Hay for a caged rabbit should stay off the bedding. This part holds it against the outside of the back wall, and the animal pulls it through the bars.

Datum: axis of one level bar in the wall, y up, z outward.
- Level bars: 2 mm steel wire, every 25 mm up and down.
- Uprights: 3.5 mm, every 202 mm along the wall, outer faces at z = 4.2. The part may lean on them.
- Room outside: 150 mm beyond the uprights.
- Holds at least 4 litres of loose hay, filled from above with the cage shut.
- The last hay must still come within reach.
- Hangs on without tools and comes off with 5 to 30 N by hand.
- Carries its own weight, 0.3 kg of hay, and tugs of 10 N toward the bars.
- Indoors; damp hay, weekly washing.
- 20,000 a year.

The wall already has bars, so the rack needs no inner side. It is a scoop, open at the top and toward the cage, 368 mm wide and 204 mm high. It is 120 mm deep at the top and 60 mm at the bottom, and holds about 5.7 litres. The sloping shell and 63 mm inner rounding slide the last hay toward the bars.

I injection mould it in PP with a 2.2 mm wall. The sides taper by 1.5 degrees, so the shell comes straight off its core.

At each side a peg lies on the level bar and carries the weight. A slim leg passes over the bar and hangs behind it, 0.2 mm clear, and its barb reaches about 0.7 mm under the bar. The legs are rooted 8 mm above the bar to give them length to spring. Tugs only press the rack against the wall. The force to unhook it is estimated within range but is to be tested, and it may drop off if the cage is turned over.

The model, in FreeCAD:

```python
"""Hay rack."""

from math import hypot, radians, tan
import FreeCAD as App
import Part
from FreeCAD import Vector

BAR, FRAME = 2, 3.5
SET_DOWN = 0.3  # how far crossing wires sink into each other as they are resistance welded
ARCH_Y = 272
TOP = 530
PITCH = 25
LEVELS = [TOP - PITCH * k for k in range(13, 0, -1)]
BAR_Y = ARCH_Y - (FRAME + BAR) / 2 + SET_DOWN
RACK_Y = ARCH_Y + FRAME / 2
RACK_TOP = 448
RACK_BAR = LEVELS[8]
RACK_W, RACK_H, RACK_D, RACK_TOE = 368, 204, 120, 60
RACK_R, RACK_LEAN, RACK_WALL = 65, 3, 2.2
EAR_RISE, EAR_L, EAR_BARB = 8, 11, 0.9  # each ear's leg is rooted above the bar and has a barb under it
RACK_EAR = (RACK_W / 2 - (RACK_TOP - RACK_BAR) * tan(radians(RACK_LEAN)), RACK_BAR + BAR / 2 - RACK_TOP, BAR_Y - BAR / 2 - 0.2 - RACK_Y)


def frustum(near, far):
    """Solid between two four-sided outlines whose corners are in the same order."""
    outlines = [near[::-1], far]
    outlines += [[near[i - 1], near[i], far[i], far[i - 1]] for i in range(4)]
    faces = [Part.Face(Part.makePolygon(points + points[:1])) for points in outlines]
    return Part.Solid(Part.Shell(faces))


def tapered_block(center, width, length, height, taper):
    """Block on a rectangle centred at center; it narrows along z, downwards if height is negative."""
    def outline(rise):
        shrink = abs(rise) * tan(radians(taper))
        dx, dy = width / 2 - shrink, length / 2 - shrink
        return [center + Vector(i * dx, j * dy, rise) for i, j in ((1, 1), (-1, 1), (-1, -1), (1, -1))]

    return frustum(outline(0), outline(height))


def rack_body(inset):
    """z points away from the bars and y up; the top edge is at y = 0 and the uprights' outer faces at z = 0.
    The axis of the bar that carries the rack, the brief's datum, is at y = -43, z = -4.2."""
    x, lean = RACK_W / 2 - inset, tan(radians(RACK_LEAN))
    slope = RACK_H * lean / (RACK_H - inset)

    def outline(z):
        shrink = z * tan(radians(1.5))
        top, bottom = -shrink, inset - RACK_H + shrink
        x_top, x_bottom = (x + slope * y - shrink * hypot(1, slope) for y in (top, bottom))
        return [Vector(x_top, top, z), Vector(-x_top, top, z), Vector(-x_bottom, bottom, z), Vector(x_bottom, bottom, z)]

    behind = Part.makeBox(3 * RACK_W, 3 * RACK_H, RACK_D, Vector(-1.5 * RACK_W, -1.5 * RACK_H, -inset))
    behind.Placement = App.Placement(
        Vector(0, 0, RACK_D), App.Rotation(Vector(0, 0, 1), Vector(0, RACK_TOE - RACK_D, RACK_H))
    )
    body = frustum(outline(0), outline(RACK_D + 10)).cut(behind)
    # the front and the top stay open, so their edges stay sharp
    edges = [e for e in body.Edges if e.CenterOfMass.z > 1 and e.CenterOfMass.y < -10]
    return body.makeFillet(RACK_R - inset, edges)


x, y, z = RACK_EAR
# a peg on the rim lies on a bar, and a long leg springs over that
ear = tapered_block(Vector(x + 2.5, y + EAR_RISE + 1.25, z - RACK_WALL), 7, 2.5, 18, 0.6)
leg = tapered_block(
    Vector(x + 3.6, y + (EAR_RISE + 1 - EAR_L) / 2, z - RACK_WALL), 4.8, EAR_RISE + 1 + EAR_L, RACK_WALL, 0.6
)
barb_points = [
    Vector(x + 1.5, y - BAR + 0.2, z - 0.2),
    Vector(x + 1.5, y - BAR - 0.3, z + EAR_BARB),
    Vector(x + 1.5, y - EAR_L + 2, z - 0.2),
]
barb = Part.Face(Part.makePolygon(barb_points + barb_points[:1])).extrude(Vector(4.2, 0, 0))
ear = ear.fuse(leg).fuse(barb)
for low, high, height in ((0, EAR_RISE + 1, -z - 0.4), (-5, 1, FRAME - SET_DOWN - 0.1)):  # the peg, and a heel that faces the barb
    middle = (low + high) / 2
    center = Vector(x - RACK_WALL / 2 + middle * tan(radians(RACK_LEAN)), y + middle, 0)
    ear = ear.fuse(tapered_block(center, RACK_WALL - 0.6, high - low, -height, 1))
ears = [ear, ear.mirror(Vector(0, 0, 0), Vector(1, 0, 0))]

result = rack_body(0).fuse(ears).cut(rack_body(RACK_WALL)).removeSplitter()
Part.show(result)
```
